- Joins two roller-carrying rocker plates into one bogie, so that they tilt together on a common axle.
- Datum: axle centre line, midway between the plates.
- The plates' inner faces stand 93 either side of the middle. Each plate is 20 thick. The bolts are M10x30, with their heads sunk 11 into the plates' outer faces, so that 9 of plate lies under each head.
- The axle, 25 across, runs through; only the plates bear on it.
- The rollers run about 21 inward of each plate's middle and load it with up to 3.1 kN, which tries to tip the plate.
- On the side toward the rollers, each plate has a nut pocket from 22 to 43 off the axle and 15 either side of centre. No bolt can sit there.
- Moving parts pass 48 from the axle's centre.
- 120 wanted each year.

The tipping moment is small, 3.1 kN × 21 mm = 65 N·m, but the plates must stay square to the axle. A broad round face at each end does that, and a tube leaves the middle free for the axle.

Thick-walled aluminium tube, 70 mm outside and 30 mm inside, needs only sawing, facing in the lathe to 186 mm with both ends parallel, then drilling and tapping. Ends straight off the saw would set the plates askew on the axle. The bore clears the axle by 2.5 mm all round. The outside stays 13 mm from the moving parts.

The 20 mm wall is there for the threads: M10 on a 25 mm radius leaves 5 mm inside and out. In bending the tube itself sees only 2 MPa, so steel would add weight for nothing.

Each end has four bolts at a 72° pitch. The fifth position would fall in the plate's nut pocket and stays empty. The threads take about 20 mm of screw, two diameters, as suits aluminium.

The part in FreeCAD (millimetres):

```python
"""Rocker tie. It joins two rockers into a bogie, and takes the moment of their overhung rollers.

z runs along the axle, with its origin on one rocker's inner face; the middle between the rockers is at z = -93. x points toward the rollers.
"""

import math

import FreeCAD as App
import Part
from FreeCAD import Vector

PITCH = {3: 0.5, 4: 0.7, 5: 0.8, 6: 1, 8: 1.25, 10: 1.5, 12: 1.75, 16: 2}  # ISO 261
ROCKER_Y = (93, 113)
TIE_D = 70
TIE_WALL = 20


def polar(r, angle):
    return (r * math.cos(math.radians(angle)), r * math.sin(math.radians(angle)))


def tap(d, length, grip, at, spots):
    """Holes for a pattern of equal screws. A seat lies under a head; the thread begins grip below it."""
    r, pitch = d / 2, PITCH[d]
    core, start, thread = r - pitch / 2, 1 - grip, -length - 2 * pitch
    floor = thread - 2 * pitch
    tip = core / math.tan(math.radians(59))
    hole = Part.makeCylinder(r, start - thread, Vector(0, 0, thread)).multiFuse([
        Part.makeCylinder(core, thread - floor, Vector(0, 0, floor)),
        Part.makeCone(0, core, tip, Vector(0, 0, floor - tip)),
    ])
    return [hole.translated(Vector(x, y, at)) for x, y in spots]


TIE_BOLTS = tap(10, 30, 9, 9, [polar((TIE_D - TIE_WALL) / 2, 72 * k) for k in range(1, 5)])

span = (-2 * ROCKER_Y[0], 0)
base = Vector(0, 0, span[0])
middle = Vector(0, 0, sum(span) / 2)

part = Part.makeCylinder(TIE_D / 2, span[1] - span[0], base)
part = part.cut(Part.makeCylinder(TIE_D / 2 - TIE_WALL, span[1] - span[0], base))
for hole in TIE_BOLTS:
    part = part.cut(hole)
    part = part.cut(hole.rotated(middle, Vector(1, 0, 0), 180))

result = part
Part.show(result)
```
